A robot lifts itself on a mast whose foot is bolted to a thin side rail. When it hangs, the mast tries to tip at the foot; this bracket ties it to a bearing tower nearby.

Datum: the lift screw's axis for X and Y, the floor for Z.
- Mast: flat side at X -16, facing -X, M4 holes at Y 4.5, Z 62 and 86.
- Tower: underside of its foot at Z 98, M4 hole at X -27.5, Y 58.5.
- Moment on the mast about X: 13.5 N m. Taken between the tower's foot and the lowest mast bolt, that is a pull of about 345 N along Y.
- Bolts and lock nuts must be reachable with hand tools.
- Quantity: one. Dry indoor use.

The two faces stand at right angles, so a lasered sheet with one bend joins them. The pull runs along Y, and the upright web lies in that direction, so it works mainly in its own plane, where thin sheet is stiff.

The web is deep at the mast, where two bolts 24 mm apart hold it against turning, and tapers toward the tower. Where the flange begins it is still 19 mm deep. There 345 N, acting about 16 mm above the web's middle, gives roughly 50 MPa in 2.28 mm sheet. The tower's bolt also stands 10 mm to one side of the web. If the flange could turn on it, that would add about 220 MPa, past the yield of 5052-H32; the clamped joint has to prevent this, which is to be tested.

The flange is 18 mm long and lies under the tower's foot, so the tower's bolt clamps both. Its hole stands 9 mm from the web, which leaves a lock nut clear of the bend. The web's corners are rounded by 4 mm, and the piece is tumbled, since hands work close to it. The flange's two free corners are rounded by 4 mm too; left square, they would stand beside the lock nut that a hand has to reach.

The part in build123d (millimetres):

```python
"""Mast stay. Ties the mast's foot to the near tower, and so takes the moment of the hanging robot."""

from build123d import *

THIN = 1.52
SHEET = 1.9
WALL = 2.28
PLATE = 3.04
BEND_R = {THIN: 1.6, SHEET: 2, WALL: 2.4, PLATE: 4}
CLEAR = {3: 3.4, 4: 4.5}
CHANNEL = 32
CROSS_TOP = 98
TOWER_NEAR = -54
TOWER_FAR = 6
TOWER_BOLT_IN = 16
LIFT_Y = -96.5
STAY_X, STAY_Y, STAY_BOLTS = -27.5, 4.5, (62, 86)


def side(y):
    """The plane at that Y, drawn on in X and Z; it faces -Y."""
    return Plane.XZ.offset(-y)


def outline(*corners):
    """A polygon through corners (x, y) or (x, y, radius)."""
    with BuildSketch() as shape:
        with BuildLine():
            Polyline(*[c[:2] for c in corners], close=True)
        make_face()
        for c in corners:
            if len(c) == 3:
                fillet(shape.vertices().sort_by_distance((c[0], c[1], 0))[0], c[2])
    face = shape.face()
    return face if face.normal_at().Z > 0 else -face


def folded(path, t, r=None):
    """The section of a bent sheet: path is one face, and the metal lies to its left."""
    r = r or BEND_R[t]
    points = [Vector(*p) for p in path]
    ways = [(b - a).normalized() for a, b in zip(points, points[1:])]
    lefts = [Vector(-w.Y, w.X) for w in ways]
    face, back = [tuple(path[0])], [tuple(points[0] + lefts[0] * t)[:2]]
    for p, a, b, n, m in zip(points[1:], ways, ways[1:], lefts, lefts[1:]):
        turns_left = a.cross(b).Z > 0
        q = p + (n + m) * (t / (1 + n.dot(m)))
        face.append((p.X, p.Y, r + t if turns_left else r))
        back.append((q.X, q.Y, r if turns_left else r + t))
    return outline(*face, tuple(path[-1]), tuple(points[-1] + lefts[-1] * t)[:2], *back[::-1])


def prism(plane, shape, amount, mode=Mode.ADD, both=False):
    extrude(plane * shape, amount, dir=plane.z_dir, both=both, mode=mode)


def holes(plane, spots, d, depth=None):
    with Locations(plane), Locations(*spots):
        Hole(d / 2, depth)


TOWER_BOLT_Y = (TOWER_NEAR + TOWER_BOLT_IN, TOWER_FAR - TOWER_BOLT_IN)

face, bolt_y, bend = -CHANNEL / 2, TOWER_BOLT_Y[0] - LIFT_Y, CROSS_TOP - WALL - BEND_R[WALL]
start, end, low = STAY_Y - 8, bolt_y + 9, STAY_BOLTS[0] - 7
with BuildPart() as stay:
    prism(side(end), folded([(face, bend - 3), (face, CROSS_TOP), (STAY_X - 9, CROSS_TOP)], WALL), 18)
    fillet(stay.edges().filter_by(Axis.Z).group_by(Axis.X)[0], 4)  # the flange's free corners
    prism(Plane.YZ.offset(face), outline((start, low, 4), (STAY_Y + 8, low, 4), (end, bend - 14, 4), (end, bend - 3), (end - 18, bend - 3), (STAY_Y + 8, bend), (start, bend, 4)), -WALL)
    holes(Plane.YZ.offset(face), [(STAY_Y, z) for z in STAY_BOLTS], CLEAR[4], WALL)
    holes(Plane.XY.offset(CROSS_TOP), [(STAY_X, bolt_y)], CLEAR[4], WALL)

result = stay.part
```
